Hold a small proximity switch in a gripper's housing so that its height can be set and then locked. The switch is a smooth steel cylinder, 5 mm in diameter and 18 mm long, and its thin wall must not be dented.

The housing has a seat of 7 mm diameter, 5.5 mm deep, open at the bottom. A 5.5 mm hole continues upward from it, and the switch looks through that hole at the jaw. An M3 set screw comes in from the side, 3.2 mm above the seat's mouth, and pushes toward the seat's axis. Expect oil, grease and robot vibration. There are two such places in every gripper, so 200 a year, though one usually stays empty.

A set screw straight on the switch would dent it, so something soft has to spread the force. I use a plain bush of acetal: it is springy, slides well and doesn't mind oil.

It is 6.7 mm outside, a loose fit in the 7 mm seat, and 5.3 mm long, so it sits wholly inside the 5.5 mm depth. The bore is 4.9 mm, 0.1 mm under the switch. A 1 mm slit down one side is there to let it open as the switch goes in, so that a light grip holds the height while it is being set. The seat has to leave room for that. A bush of 6.92 mm, which fits the seat closely while empty, has a 1.01 mm wall and would measure 5 + 2 × 1.01 = 7.02 mm round the switch, 0.02 mm more than the seat, and the switch would jam. At 6.7 mm the wall is 0.9 mm; the bush is then 5 + 2 × 0.9 = 6.8 mm round the switch and keeps 0.2 mm of play. With that play the seat doesn't hold the bush, and bush and switch would drop out together, so the screw is first turned in until it just holds them while the height is set. Tightened, it then squeezes the bush closed round the switch.

The bush is turned from rod and slit on the mill. At 200 a year a mould would never pay for itself. Chamfered outer edges help it into its seat.

The part in OpenSCAD (millimetres):

```openscad
// Sensor bracket.

$fn = 96;

LEAD_IN = 0.3;
// The play is for the empty bush: the switch opens it by 0.1
BUSH_D = 7;
BUSH_PLAY = 0.3;
BUSH_BORE = 4.9;
BUSH_LENGTH = 5.3;
BUSH_SLIT = 1;

eps = 0.01;

// A ring on z = 0, with both outer edges chamfered.
module ring(outside, inside, length, edge) {
    rotate_extrude()
        polygon([
            [inside / 2, 0],
            [outside / 2 - edge, 0],
            [outside / 2, edge],
            [outside / 2, length - edge],
            [outside / 2 - edge, length],
            [inside / 2, length]
        ]);
}

difference() {
    ring(BUSH_D - BUSH_PLAY, BUSH_BORE, BUSH_LENGTH, LEAD_IN);
    translate([0, -BUSH_SLIT / 2, -eps])
        cube([BUSH_D, BUSH_SLIT, BUSH_LENGTH + 2 * eps]);
}
```
